A machine's long infeed beam is bolted to the end of its sealing bed. At each side a joining plate lies inside the two, and this is the part to design.

Datum: the beam's outer face, the beam's end, and the beam's underside.

- Infeed side: 3 mm stainless sheet, a channel with flanges; free height inside from 7 to 151 mm.
- Bed side: 10 mm stainless plate, starting 1 mm beyond the beam's end. The outer faces of both must lie flush.
- A cross rib, 15 mm thick, ends 20 mm in from the outer face. Its middle is 15 mm beyond the beam's end and 69.5 mm up. It is fixed to this part first.
- Load: about 270 N of the infeed's weight, shared by both plates, and 307 N along the beam when the chain jams (10 N m at 32.5 mm radius).
- Screws from outside, without loose nuts.
- 600 a year.

The two sides differ by 7 mm in thickness, yet must be flush outside. The plate takes up this step: it is 17 mm thick behind the 3 mm sheet and 10 mm behind the bed's plate. Its inner face is then one plane, 20 mm from the outside, where the rib ends. A flat plate would need loose packing.

The step is milled in flat bar of S235, which is zinc plated. The loads are small; what matters is that the step is true, since it lines up the two beams.

The plate is 90 mm high and 56 mm long. Four M8 threads, two for each side, are 61 mm apart in height, which keeps the beam from tilting. Because 3 + 17 and 10 + 10 both make 20 mm, one screw length fits all four and ends flush inside.

Two more M8 screws, 22 mm apart, go into the rib. Their heads are countersunk in the face that the bed side later covers, so it still lies flat.

CAD program (CadQuery, mm):

```python
"""Fishplate. z = 0 is the beam's outer face, y = 0 its end, x = 0 the middle of the bolts' height, 69.5 above its underside.

The bolts' heights are listed from the floor, which lies 660 below that underside.
"""

import cadquery as cq

CLEAR = {3: 3.4, 4: 4.5, 5: 5.5, 6: 6.6, 8: 9, 10: 11}  # ISO 273 medium
COUNTERSINK = {4: 9, 5: 11.2, 6: 13.5, 8: 18}  # for ISO 10642


def grid(us, vs):
    return [(u, v) for u in us for v in vs]


def spaced(count, pitch, middle=0):
    return [middle + pitch * (k - (count - 1) / 2) for k in range(count)]


BED_SIDE = 10
INFEED_SHEET = 3
FISH_BOLTS = grid((-13, 15), (699, 760))
FISH_Z, BED_RIB_X = (FISH_BOLTS[0][1] + FISH_BOLTS[1][1]) / 2, FISH_BOLTS[2][0]
BED_RIB_SCREWS = grid((BED_RIB_X,), spaced(2, 22, FISH_Z))

plate = (
    cq.Workplane("YZ")
    .polyline([
        (-30, INFEED_SHEET),
        (0, INFEED_SHEET),
        (0, BED_SIDE),
        (26, BED_SIDE),
        (26, BED_SIDE + 10),
        (-30, BED_SIDE + 10),
    ])
    .close()
    .extrude(45, both=True)
)

# "YX" faces down, so the holes run up from the beam's side
plate = (
    plate.copyWorkplane(cq.Workplane("YX"))
    .pushPoints([(x, z - FISH_Z) for x, z in FISH_BOLTS])
    .hole(8)
)
plate = (
    plate.copyWorkplane(cq.Workplane("YX", origin=(0, 0, BED_SIDE)))
    .pushPoints([(x, z - FISH_Z) for x, z in BED_RIB_SCREWS])
    .cskHole(CLEAR[8], COUNTERSINK[8], 90)
)

result = plate
```
